A 116 kg counterweight hangs on chains inside a robot's column and travels 1,810 mm up and down. Two of these parts keep it from knocking on the walls.

- Datum: the underside of the column's cap, z = 0. The part stands upright, 82 mm from the column's middle.
- The cap is 20 mm thick and holds the part's upper end by an M10 × 35 screw from above.
- At the foot, a 20.5 mm hole begins at z = −2,220, with a lead-in. A fixed face lies below it at z = −2,239.
- Plastic bushes with a 20.4 mm bore run on the part.
- The counterweight has 6 mm to the column's wall on each side.
- Side force: up to 20 N, anywhere along the travel.
- The space is closed and runs dry. 300 a year.

The bore of the bushes calls for a 20 mm rod, and the stiffness confirms it. With 20 N at mid-span over 2,220 mm, a 20 mm rod bends 2.8 mm, less than the 6 mm to the wall. A 16 mm rod would bend 6.7 mm and let the weight knock.

I use hardened and ground shaft steel as it is sold. The surface is already smooth and hard enough for plastic bushes without oil, so the rod is only sawn to length and tapped.

It is 2,235 mm long. Pulled up against the cap, it reaches 15 mm into the foot's hole and ends 4 mm above the fixed face. Differences in the column's length therefore never squeeze it. The M10 thread is 20 mm deep for the 15 mm of screw that come through the cap. It is cut in the core, which hardening leaves soft.

The model, in CadQuery:

```python
"""Guide rod."""

import cadquery as cq

PITCH = {3: 0.5, 4: 0.7, 5: 0.8, 6: 1, 8: 1.25, 10: 1.5, 12: 1.75, 16: 2}
COLUMN_L = 2220
GUIDE_D = 20
GUIDE_L = COLUMN_L + 15


def drilled(body, d, depth):
    """Blind holes that end in a drill's point."""
    drill = (
        cq.Workplane("XZ")
        .polyline([(0, 0), (d / 2, 0), (d / 2, -depth), (0, -depth - 0.3 * d)])
        .close()
        .revolve(360, (0, 0, 0), (0, 1, 0))
    )
    return body.cut(drill)


def tapped(body, m, depth):
    """Blind threads, drilled three pitches deeper."""
    thread = cq.Workplane("XY").circle(m / 2).extrude(-depth)
    return drilled(body, m - PITCH[m], depth + 3 * PITCH[m]).cut(thread)


def make_guide_rod():
    rod = cq.Workplane("XY").circle(GUIDE_D / 2).extrude(-GUIDE_L)
    return tapped(rod, 10, 20)


result = make_guide_rod()
```
